If a robot's elbow joint overruns at full speed, a steel lug on the upper arm hits a post on the lower arm. Design that post. It should be the piece that gives, so that the aluminium arm survives, and it must be replaceable.

Datum: the lower arm's top face. The seat is a 20 mm bore, 38 deep, with a 16 mm hole beneath for a drift. The lug passes 7 to 16 mm above the face, and the upper arm's underside is at 16 mm. A urethane sleeve, 14.6 mm bore, 17 outside and 13 long, is stretched over the post and softens light contact.

The blow carries 58 J. The seat should see no more than about 25 kN, and the lug, which meets the post 61 mm out from the joint's axis, must stop within 4.1 mm of first touching the sleeve. Yearly need: 2,400, two per robot.

The post must bend at a known force, below 25 kN, and not snap. I use 42CrMo4, tempered to about 950 MPa yield, turned with a ground shank.

The head is 15 mm across and 13 high. It meets the lug over 5 mm, centred 9.5 mm above the face. Left plain, that head would yield fully only above 50 kN. So I cut a 13 mm neck just below the face, with 2 mm radii against cracking. Its lower end is 16.5 mm under the blow: 950 MPa × 366 mm³ / 16.5 mm gives about 21 kN, rising as the steel hardens.

At some 23 kN, 58 J needs about 2.6 mm of bending. With 1 mm of flattened sleeve that is 3.6 mm of the 4.1 allowed, to be confirmed by a crash test.

A 17 mm rim above the neck supports the sleeve. The shank is 0.04 mm oversize for the press fit, with a tapered start.

CAD program (FreeCAD, mm):

```python
"""Stop post of the elbow joint, J2, with a neck under the casting's face, where it bends in a crash."""

import math

import FreeCAD as App
import Part
from FreeCAD import Vector

PRESS = 0.02  # added to the shank's radius for the press fit, so 0.04 across
LEAD_IN = 0.5
POST_D = 15
POST_H = 13
SLEEVE_D = 17
SHANK_D = 20
POST_SUNK = 38
NECK_D, NECK_Z, NECK_ROOT = 13, (-9, -1.5), 2  # of J2's posts


def polyline(*points):
    """Edges in the XZ plane through points (radius, z)."""
    return Part.makePolygon([Vector(x, 0, z) for x, z in points]).Edges


def arc(*points):
    """An arc in the XZ plane through three points (radius, z)."""
    return Part.Arc(*[Vector(x, 0, z) for x, z in points]).toShape()


low, high = NECK_Z
r, head, rim = SHANK_D / 2 + PRESS, POST_D / 2, SLEEVE_D / 2
neck = NECK_D / 2
root = neck + NECK_ROOT  # radius at which the neck's root arcs end
mid = NECK_ROOT * (1 - math.sqrt(0.5))

# A shank that is pressed to the floor of its seat
shank = polyline(
    (0, -POST_SUNK),
    (r - LEAD_IN, -POST_SUNK),
    (r, 1.5 - POST_SUNK),
    (r, low - LEAD_IN),
    (r - LEAD_IN, low),
    (root, low),
)

# The neck, rounded at both ends
groove = [
    arc((root, low), (neck + mid, low + mid), (neck, low + NECK_ROOT)),
    *polyline((neck, low + NECK_ROOT), (neck, high - NECK_ROOT)),
    arc((neck, high - NECK_ROOT), (neck + mid, high - mid), (root, high)),
]

# A rim for the sleeve, and a head from z = 0, the casting's face
top = polyline(
    (root, high),
    (rim, 0),
    (head + LEAD_IN, 0),
    (head, LEAD_IN),
    (head, POST_H - 1),
    (head - 1, POST_H),
    (0, POST_H),
    (0, -POST_SUNK),
)

profile = Part.Face(Part.Wire(shank + groove + top))
post = profile.revolve(Vector(0, 0, 0), Vector(0, 0, 1), 360)

result = post
Part.show(result)
```
